- Holds the front wheel of an adult kick scooter under its steering stem.
- Datum: the steering axis, with heights from the wheel axle. The axle lies 8 mm ahead of that axis.
- Wheel: 200 mm diameter, 30 mm wide. Its hub stack is 42.3 mm over the faces and is clamped by an 8 mm axle.
- Stem: steel tube, 31.8 mm diameter at its foot, which reaches down to 107 mm. A bearing race starts at 118 mm.
- Front fender: its crown passes 106.5 mm from the axle. It hangs from an M4 screw 28 mm ahead of the steering axis, with its seat at 111 mm.
- Load: 1,000 N at the axle, upward or backward, as when dropping off a kerb.
- Wet, salted streets.
- 20,000 a year.

Stem and yoke become one welded piece, so the yoke is S355, which welds without a heat treatment afterwards. It is one 4 mm strip, cut and bent to a U in a progressive die, then powder coated blue.

The legs stand 42.3 mm apart, so the axle clamps them straight on the hub stack. The crown lies on the fender's seat, from 111 to 115 mm, which leaves 3 mm under the race for a weld. Its 32 mm hole lets the stem pass right through, which allows a weld on both faces.

That hole reaches to within 0.15 mm of the 5 mm bends, so it is finished after bending.

Each leg is 59 mm deep at the top and tapers to a 13 mm radius eye. A backward 1,000 N bends the two legs to only 22 MPa. The crown is the critical place, since it passes their moment to the stem in twist. Each side takes 1,000 N x 113 mm / 2 = 56.5 N·m over a section of 59 x 4 mm, so the shear is about 3 x 56,500 / (59 x 4²) = 180 MPa. That equals 311 MPa in tension, of 355, which leaves little for the notch at the weld, so it is to be proved on samples.

The part in OpenSCAD (millimetres):

```openscad
// Fork yoke.

$fn = 96;

BEARING_W = 7;
INNER_SPACER = 24.3;
SIDE_SPACER = 2;
HUB_HALF = INNER_SPACER / 2 + BEARING_W;
DROPOUT = HUB_HALF + SIDE_SPACER;
BOLT_HOLE = 8;
FORK_OFFSET = 8;
FORK_T = 4;
FORK_BEND = 5;
FORK_BACK = -26;
FORK_FRONT = 33;
FORK_EYE = 13;
CROWN = 115;
CROWN_HOLE = 32;
FENDER_SCREW = 28;
FORK_OUT = DROPOUT + FORK_T;
eps = 0.01;

// A block with rounded upper corners.
module rounded(half_width, bottom, top, radius) {
    rotate([90, 0, 0])
        linear_extrude(100, center = true)
            hull() {
                translate([-half_width, bottom])
                    square([2 * half_width, top - radius - bottom]);
                for (side = [-1, 1])
                    translate([side * (half_width - radius), top - radius])
                        circle(r = radius);
            }
}

LEG_TOP = CROWN - FORK_T - FORK_BEND - 4;

// A point (y, h) on the rim of the fork's eye.
function eye(angle) =
    [FORK_OFFSET + FORK_EYE * cos(angle), FORK_EYE * sin(angle)];

// One leg of the fork (y, h), up to top.
module leg_outline(top) {
    steps = 48;
    polygon(concat(
        [for (i = [0:steps]) eye(190 + 163 * i / steps)],
        [
            [FORK_FRONT, LEG_TOP],
            [FORK_FRONT, top],
            [FORK_BACK, top],
            [FORK_BACK, LEG_TOP]
        ]
    ));
}

module yoke() {
    difference() {
        intersection() {
            rounded(FORK_OUT, -20, CROWN, FORK_BEND + FORK_T);
            rotate([90, 0, 90])
                linear_extrude(60, center = true)
                    leg_outline(CROWN + 1);
        }
        rounded(DROPOUT, -21, CROWN - FORK_T, FORK_BEND);

        translate([0, 0, CROWN - FORK_T - 1]) {
            cylinder(d = CROWN_HOLE, h = FORK_T + 1 + eps);
            translate([0, FENDER_SCREW, 0])
                cylinder(d = 4, h = FORK_T + 1 + eps); // M4
        }

        translate([0, FORK_OFFSET, 0])
            rotate([90, 0, 90])
                cylinder(d = BOLT_HOLE, h = 60, center = true);
    }
}

yoke();
```
